Design the plate that carries both hip servos of a walking robot. Origin at its middle, x left, y back, mm.

- Servos: case 22.8 x 12.2, long side fore and aft, centred on x ±26.5, y -1.9. Their lugs rest on the plate's top, with M2 holes 28 apart; the rest of the gear end hangs through.
- Each leg turns beneath its servo. Its top face is 7.5 below the lugs and carries screw heads 1.7 high.
- Four M3 posts from above at x ±26.5, y ±32.
- Two cells, 18.6 x 68, lie above at x ±9.7. They must drop out through the middle, one at a time.
- Standing on one leg puts 0.1 N m of roll into one servo.
- Indoor use, see-through, no moulds; 2,000 a year.

Thickness comes first, because the leg passes only 7.5 mm below the lugs. A 3 mm sheet, a 1.3 mm M2 head and the leg's 1.7 mm head leave 1.5 mm. A 5 mm sheet would collide. So it is 3 mm acrylic, laser-cut.

The outline is a 90 mm disc with its sides cut flat, 82 mm apart. Each servo gets a window of 23.2 x 12.6 mm, 0.2 mm free all round, and two 2.2 mm holes.

The middle opening is 36 x 76 mm with 5 mm corners. The two cells together span 38 mm, so each has to shift toward the middle before it drops. That suits one at a time, and it keeps a 2.2 mm web between opening and servo window. The roll load doesn't depend on that web: the lugs bear beyond the ends of the window, where the plate is 23 mm wide.

The part in CadQuery (millimetres):

```python
"""Lower deck."""

import cadquery as cq

T = 3
PLAY = 0.2  # of a bought part in its opening
M3_HOLE = 3.2
M2_HOLE = 2.2
SERVO_L = 22.8
SERVO_W = 12.2
SERVO_MID = 5.4  # from the shaft to the middle of the case
LUG_PITCH = 28
WINDOW = (SERVO_L + 2 * PLAY, SERVO_W + 2 * PLAY)
HIP_X, HIP_Y = 26.5, 3.5
DECK_D = 90
LOWER_W = 82
OPENING, OPENING_R = (36, 76), 5
POST_PITCH = (53, 64)
SIDES = (1, -1)


def servo_seat(x, y, angle=0):
    """Window and lug holes for a 9 g servo."""
    return (
        cq.Workplane("XY")
        .rect(*WINDOW)
        .pushPoints([(-LUG_PITCH / 2, 0), (LUG_PITCH / 2, 0)])
        .circle(M2_HOLE / 2)
        .extrude(T)
        .rotate((0, 0, 0), (0, 0, 1), angle)
        .translate((x, y, 0))
    )


deck = (
    cq.Workplane("XY")
    .circle(DECK_D / 2)
    .extrude(T)
    .intersect(cq.Workplane("XY").rect(LOWER_W, DECK_D + T).extrude(T))
)

# way for the cells
opening = cq.Workplane("XY").rect(*OPENING).extrude(T).edges("|Z").fillet(OPENING_R)
posts = cq.Workplane("XY").rarray(*POST_PITCH, 2, 2).circle(M3_HOLE / 2).extrude(T)
deck = deck.cut(opening).cut(posts)

for side in SIDES:
    deck = deck.cut(servo_seat(side * HIP_X, HIP_Y - SERVO_MID, 90))

result = deck
```
